The drive wheels of our robot mower need an outer cover: it keeps grass out of the wheel's dish, holds a loose trim ring and is what people see from the side. Two per mower, 60,000 a year. Sun, rain, wet clippings, the odd scrape; 45 rpm.

Heights count outward from the wheel's web. The web is 3 mm thick, with five 4.4 mm holes evenly on a 50 mm radius, for 3.9 × 13 mm screws from behind. The trim ring lies on the rim; its bore is 171 mm, with a lip inside it, 2.5 mm wide, at height 11.5. In the middle, an M5 wheel screw must stay reachable by a key. A separate cap closes that opening: brim 39 mm across and 2 mm thick, with snap fingers 34.8 mm across whose barbs, 35.8 mm across, catch 7.1 mm below the brim. Nothing may stand out past height 23.

It is a shallow cone in ASA, which keeps its colour in the sun, moulded 2.2 mm thick. Its highest point is at 20 mm, 3 mm inside the limit.

The edge is 170 mm across and rests on the ring's lip, so the screws that hold the cover also trap the ring. The mould parts at this edge, and the ring hides the gate's scar.

Five bosses reach down to the web and take the screws from behind, so no screw shows. Five petal-shaped recesses break up the face; the bosses stand between them, where the cone is deepest.

In the middle a collar makes the opening for the key. A step 39.4 mm wide and 2 mm deep sinks the cap's brim flush. Below it the bore narrows to 35 mm and ends 7 mm down, where the barbs spring out behind it with 0.1 mm to spare.

The part in build123d (millimetres):

```python
"""Wheel cover. z runs outward along the axle; the outer face of the wheel's web, height 0, lies at z = 192."""

import math
from functools import cache
from build123d import *

def tan(degrees):
    return math.tan(math.radians(degrees))


def polar(radius, degrees):
    return radius * math.cos(math.radians(degrees)), radius * math.sin(math.radians(degrees))


def both(half):
    """An outline completed by its mirror image across v = 0."""
    return [*half, *((p[0], -p[1], *p[2:]) for p in reversed(half) if p[1])]


WALL = 3
ROOT_R = WALL / 4
PILOT = 3.1
BOSS = 8.5
WHEEL_OUT = 202
WEB_Y = 189
RING_IN = 85.5
COVER_Y = 212
CAP_D = 39
COVER_T = 2.2
CAP_CATCH = 203
PETALS, PETAL = 5, both([(76, 10, 4), (59, 17, 8), (25, 7, 4)])
COVER_SCREWS = [polar(50, 90 + 360 / PETALS * (k + 0.5)) for k in range(PETALS)]
SIDE = Plane.XZ  # u = x, v = z, height = -y
SUB, AND = Mode.SUBTRACT, Mode.INTERSECT


def bends_of(corners):
    """Each corner's place, the directions into and out of it, and its angle."""
    spots = [Vector(*c[:2]) for c in corners]
    ways = [(b - a).normalized() for a, b in zip(spots, spots[1:] + spots[:1])]
    return [(spot, a, b, math.atan2(a.cross(b).Z, a.dot(b))) for spot, a, b in zip(spots, ways[-1:] + ways, ways)]


def set_in(corners, inset):
    """The corners of an outline that is set in all round."""
    bends = bends_of(corners)
    hand = math.copysign(1, sum(turn for *_, turn in bends))
    radii = [max(c[2] - inset * hand * math.copysign(1, turn), 0.4) if len(c) > 2 and c[2] else 0 for c, (*_, turn) in zip(corners, bends)]
    return [(*tuple(spot + Vector(0, 0, hand).cross(a + b) * (inset / (1 + a.dot(b))))[:2], r) for (spot, a, b, _), r in zip(bends, radii)]


def outline(corners, height=0, inset=0, plane=Plane.XY):
    """A sketch of straight lines and tangent arcs."""
    corners, runs = set_in(corners, inset), []
    for (*_, r), (spot, a, b, turn) in zip(corners, bends_of(corners)):
        tip, leg = spot + Vector(0, 0, height), r * abs(math.tan(turn / 2))
        runs.append([tip - a * leg, tip + (b - a).normalized() * r * (1 / math.cos(turn / 2) - 1), tip + b * leg] if r else [tip])
    edges = []
    for run, following in zip(runs, runs[1:] + runs[:1]):
        if len(run) > 1:
            edges.append(Edge.make_three_point_arc(*map(plane.from_local_coords, run)))
        edges.append(Edge.make_line(plane.from_local_coords(run[-1]), plane.from_local_coords(following[0])))
    return Face(Wire(edges))


def ruled(*sketches):
    return Solid.make_loft([s.outer_wire() for s in sketches], ruled=True)


def prism(corners, start, end, draft=0, inset=0, plane=Plane.XY):
    """An outline drawn out from start to end, narrowing on the way by the draft."""
    if not draft:
        return Solid.extrude(outline(corners, start, inset, plane), plane.z_dir * (end - start))
    return ruled(outline(corners, start, inset, plane), outline(corners, end, inset + abs(end - start) * tan(draft), plane))


def peg(at, d, start, end, draft=0, plane=Plane.XY):
    """A round boss or hole of diameter d at start, narrowing toward end by the draft."""
    base = Plane(plane.from_local_coords((*at, start)), x_dir=plane.x_dir, z_dir=plane.z_dir * math.copysign(1, end - start))
    length = abs(end - start)
    return Solid.make_cone(d / 2, d / 2 - length * tan(draft), length, base) if draft else Solid.make_cylinder(d / 2, length, base)


def section(corners):
    """The half section (radius, z) of a round piece."""
    return outline(corners, plane=SIDE)


def boss(at, top, root, d=BOSS, plane=Plane.XY):
    """A screw boss of diameter d at its seat, which thickens toward its root."""
    return peg(at, d, top, root, -0.6, plane)


def pilot(at, d, mouth, floor, plane=Plane.XY):
    """The drafted hole for a thread-forming screw; d holds half way down."""
    return peg(at, d + abs(floor - mouth) * tan(0.6), mouth, floor, 0.6, plane)


def seat(at, d, mouth, floor, band=5.5, plane=Plane.XY):
    """The seat of a round part: a straight band at its floor, and a drafted lead-in with a chamfer."""
    way = math.copysign(1, mouth - floor)
    lead = abs(mouth - floor) - band
    with BuildPart() as bore:
        add(peg(at, d, floor, floor + way * band, 0, plane))
        add(peg(at, d, floor + way * band, mouth, -0.6, plane))
        add(peg(at, d + 2 * lead * tan(0.6) + 0.6, mouth, mouth - way * 0.4, 45, plane))
    return bore.part


RIM_SEAT = WHEEL_OUT + 1.5  # the cover's edge lies on the ring's lip here


@cache
def cover_skin(t):
    """The wheel cover's cone with its five petals."""
    cone = lambda down: Solid.revolve(section([(0, WEB_Y), (RING_IN + 5, WEB_Y), (RING_IN + 5, WHEEL_OUT + 2.7 - down), (26, COVER_Y - 1.5 - down, 20), (0, COVER_Y - 1.5 - down)]),
        360, Axis.Z)
    petal = prism(PETAL, -4 - t, 4, -30, 2.3 - t * 0.55, Plane((0, 0, COVER_Y + 1.2), x_dir=(1, 0, -tan(6)), z_dir=(tan(6), 0, 1)))
    petal = petal.fillet(COVER_T / 2 + t, petal.faces().sort_by(Axis.Z)[0].edges())
    with BuildPart() as skin:
        add(cone(t))
        add([petal.rotate(Axis.Z, 90 + 360 / PETALS * k) for k in range(PETALS)], mode=SUB)
        if t:
            fillet(skin.edges(Select.NEW), COVER_T / 2)
    return skin.part


ledge_z = COVER_Y - 2
with BuildPart() as cover:
    add(cover_skin(0))
    add(peg((0, 0), 2 * RING_IN - 0.6, WEB_Y, COVER_Y, 0.6), mode=AND)
    add(cover_skin(COVER_T), mode=SUB)
    add(peg((0, 0), 180, WEB_Y, RIM_SEAT) - peg((0, 0), 160, WEB_Y, RIM_SEAT), mode=SUB)
    revolve(section([(CAP_D / 2 - 2, CAP_CATCH), (CAP_D / 2 - 0.4, CAP_CATCH), (CAP_D / 2 - 0.3, ledge_z - 2, ROOT_R), (23, ledge_z - 2), (23, COVER_Y - 2.5), (25, COVER_Y - 2.5),
        (23.5, COVER_Y), (CAP_D / 2 - 2, COVER_Y)]), Axis.Z)
    add([peg((0, 0), CAP_D + 0.4, ledge_z, COVER_Y), seat((0, 0), CAP_D - 4, ledge_z, CAP_CATCH, 1)], mode=SUB)
    add([boss(at, WEB_Y + WALL, COVER_Y - 5.2, BOSS - 1) for at in COVER_SCREWS])
    fillet(cover.edges(Select.NEW), ROOT_R)
    add([pilot(at, PILOT, WEB_Y + WALL, WEB_Y + WALL + 13) for at in COVER_SCREWS], mode=SUB)

result = cover.part
```
